The robot's deck slides fore and aft on two rails. When the arm reaches out to one side, the deck tries to lift off the opposite rail. This piece hooks under the rail and holds it down.

Take the centreline of the deck's guide bar as datum. The bar is 40 mm wide and 840 long.
- Five M16 x 40 bolts go up into the bar on that line, 180 mm apart, about its middle. A 0.5 mm shim lies between.
- A plastic pad, 42 x 840 x 10 mm, lies on your top face with its middle 61.5 mm outboard. Three M8 x 25 countersunk screws hold it, 380 mm apart.
- The frame's side plate stands 90.5 mm outboard; stay clear of it.

The rail presses down on the pad with up to 30 kN. Water and grit get everywhere. One design must fit both sides; 80 a year.

The rail's force acts 61.5 mm outside the bolts, so the piece works as a long, shallow cantilever. A flat plate does this without bends or welds: 15 mm S355, laser-cut, with the pad's M8 holes tapped afterwards.

Along the bolt line, 840 mm less five 17.5 mm holes leaves 752 mm. There, 30 kN x 61.5 mm gives 65 MPa. That leaves room for the load to gather at one end.

The outer edge is 84 mm from the datum. It supports the pad's full width, which ends at 82.5, and stays 6.5 mm off the frame. The inner edge is 28 mm the other way.

Every hole runs right through, so the plate turned over serves the other side.

CAD program (build123d, mm):

```python
"""Keeper. The guide bar's centreline is x = 0, with x outboard; the bar's middle is at y = -180, and z = 0 is halfway through the plate."""

import functools
import math
from build123d import *

CUT = Mode.SUBTRACT
CLEAR = {3: 3.4, 4: 4.5, 5: 5.5, 6: 6.6, 8: 9, 10: 11, 12: 13.5, 16: 17.5}


def grid(us, vs):
    return [(u, v) for u in us for v in vs]


def row(count, pitch, middle=0):
    return [middle + (k - (count - 1) / 2) * pitch for k in range(count)]


GUIDE_W = 40
GUIDE_Y = (-600, 240)
KEEPER_T = 15
KEEPER_W = 104
KEEPER_BOLTS = grid([0], row(5, 180, sum(GUIDE_Y) / 2))
KEEPER_PAD_AT = (61.5, sum(GUIDE_Y) / 2)
KEEPER_PAD_SCREWS = grid([0], row(3, 380))


def rounded(points):
    """A face through corners (u, v) or (u, v, radius)."""
    corners = [Vector(*p[:2]) for p in points]
    arcs = []
    for k, corner in enumerate(corners):
        radius = points[k][2] if len(points[k]) > 2 else 0
        back, ahead = (corners[k - 1] - corner).normalized(), (corners[(k + 1) % len(corners)] - corner).normalized()
        half = math.radians(back.get_angle(ahead)) / 2
        reach = radius / math.tan(half)
        crown = corner + (back + ahead).normalized() * (radius / math.sin(half) - radius) if radius else None
        arcs.append((corner + back * reach, crown, corner + ahead * reach))
    edges = []
    for k, (start, crown, end) in enumerate(arcs):
        if (start - arcs[k - 1][2]).length > 1e-6:
            edges.append(Edge.make_line(arcs[k - 1][2], start))
        if crown is not None:
            edges.append(Edge.make_three_point_arc(start, crown, end))
    face = Face(Wire(edges))
    return face if face.normal_at().Z > 0 else -face


def outline(points, mode=Mode.ADD):
    add(rounded(points), mode=mode)


def span(u0, u1, v0, v1, radius=0, mode=Mode.ADD):
    outline([(u0, v0, radius), (u1, v0, radius), (u1, v1, radius), (u0, v1, radius)], mode)


def discs(points, d, mode=Mode.ADD):
    with Locations(*points):
        Circle(d / 2, mode=mode)


def holes(points, d):
    discs(points, d, CUT)


@functools.cache
def make_keeper():
    with BuildPart() as part:
        with BuildSketch():
            span(-GUIDE_W / 2 - 8, KEEPER_W - GUIDE_W / 2, *GUIDE_Y, 8)
            holes(KEEPER_BOLTS, CLEAR[16])
            with Locations(KEEPER_PAD_AT):
                holes(KEEPER_PAD_SCREWS, 8)
        extrude(amount=KEEPER_T / 2, both=True)
    return part.part


result = make_keeper()
```
